On top of an oil swivel's spindle, a cap keeps the floating sleeve from sliding off when the grapple is tilted. The spindle's end is the datum: about 47 mm across, with an M10 thread in its centre. Around it lies a bronze thrust washer, 50.5 mm inside, 78 mm outside, whose top is 0.5 mm below the datum. The cap turns with the spindle while the sleeve stands still. It carries only the sleeve's weight and the tug of two hoses, because the oil pressure in the sleeve is balanced. The next part above is 14 mm from the datum, and cap and screw must stay under it. The space is closed and dry. 200 pieces are made a year.

With 14 mm of height for cap and screw together, the screw's head has to disappear. A socket head cap screw of M10 is 10 mm high and would stand too tall on any useful cap. The cap is therefore 8 mm thick and countersunk for a flat-headed M10, which leaves 6 mm free above it.

The countersink opens to 22.6 mm and is 5.8 mm deep. Below it an 11 mm hole keeps a land of 2.2 mm.

At 78 mm the cap matches the bronze washer, so the washer is backed over its whole face but for the edge chamfer. Both edges have a 1 mm chamfer. The load is small, so S355 does. The piece is turned, drilled and countersunk from bar, then parted off. It needs no fine tolerance, since the spindle's length sets the play.

CAD program (build123d, mm):

```python
"""Swivel cap."""

from build123d import *

def section(outside, inside=None):
    """Half section of a round piece about z, from (diameter, z) points of its outside and its bore, both with rising z."""
    inside = inside or [(0, outside[0][1]), (0, outside[-1][1])]
    with BuildSketch(Plane.XZ) as sketch:
        with BuildLine():
            Polyline(*dict.fromkeys((d / 2, z) for d, z in outside + inside[::-1]), close=True)
        make_face()
    return sketch.sketch


def shaft(d, z0, z1, lead=1):
    """A diameter with a chamfer at each end."""
    return [(d - 2 * lead, z0), (d, z0 + lead), (d, z1 - lead), (d - 2 * lead, z1)]


CLEAR_M10 = 11
END_WASHER_T = 8
SWIVEL_WASHER_D = 78
d = SWIVEL_WASHER_D

sink = 22.6  # for the head of ISO 10642 M10
with BuildPart() as washer:
    seat = [(CLEAR_M10, 0), (CLEAR_M10, END_WASHER_T - (sink - CLEAR_M10) / 2), (sink, END_WASHER_T)]
    revolve(section(shaft(d, 0, END_WASHER_T), seat), Axis.Z)

result = washer.part
```
